A drone holds its height by a pressure sensor on its circuit board. Light and gusts from the rotors disturb the reading, so the sensor needs a cover.

Requirements, measured from the sensor's centre on the board:
- the sensor is 2.5 × 2 mm and 0.95 high, with a tiny port in its lid
- slow changes of outside pressure must reach the port freely
- no adhesive within 2 mm of the sensor, as it could creep into the port
- free board area: 6 mm along the sensor's long side, 10 mm across it
- free height: 5 mm
- 200,000 a year, put on by hand

Open-cell foam does both jobs: it lets slow pressure changes through, breaks up gusts and keeps light out. It is cut from plain sheet on a steel-rule die. Sheet with an adhesive film would seal the port, so the sheet has none.

The piece is a simple block, 5 × 8 mm and 3 thick, with corners rounded to 0.5. Its length follows from the glue: 2 mm of sensor, 2 mm kept clear on each side, and 1 mm at each end for a dab of adhesive. Across, it overlaps the sensor by 1.25 mm a side.

No pocket is needed. The foam is soft enough for the 0.95 mm sensor to sink into it, which leaves about 2 mm of foam over the port.

The part in FreeCAD (millimetres):

```python
"""Barometer foam. Plain open-cell foam with no adhesive film. It keeps light and the rotors' draught off the pressure sensor, which sinks into its middle."""

import FreeCAD as App
import Part
from FreeCAD import Vector

FOAM_W = 5
FOAM_L = 8
FOAM_T = 3


def block(x0, x1, y0, y1, z0, z1, r=0):
    """A box that has these sizes; r rounds its upright edges."""
    box = Part.makeBox(x1 - x0, y1 - y0, z1 - z0, Vector(x0, y0, z0))
    if r:
        upright = [e for e in box.Edges if e.BoundBox.ZLength > (z1 - z0) / 2]
        box = box.makeFillet(r, upright)
    return box


foam = block(-FOAM_W / 2, FOAM_W / 2, -FOAM_L / 2, FOAM_L / 2, 0, FOAM_T, r=0.5)

result = foam
Part.show(result)
```
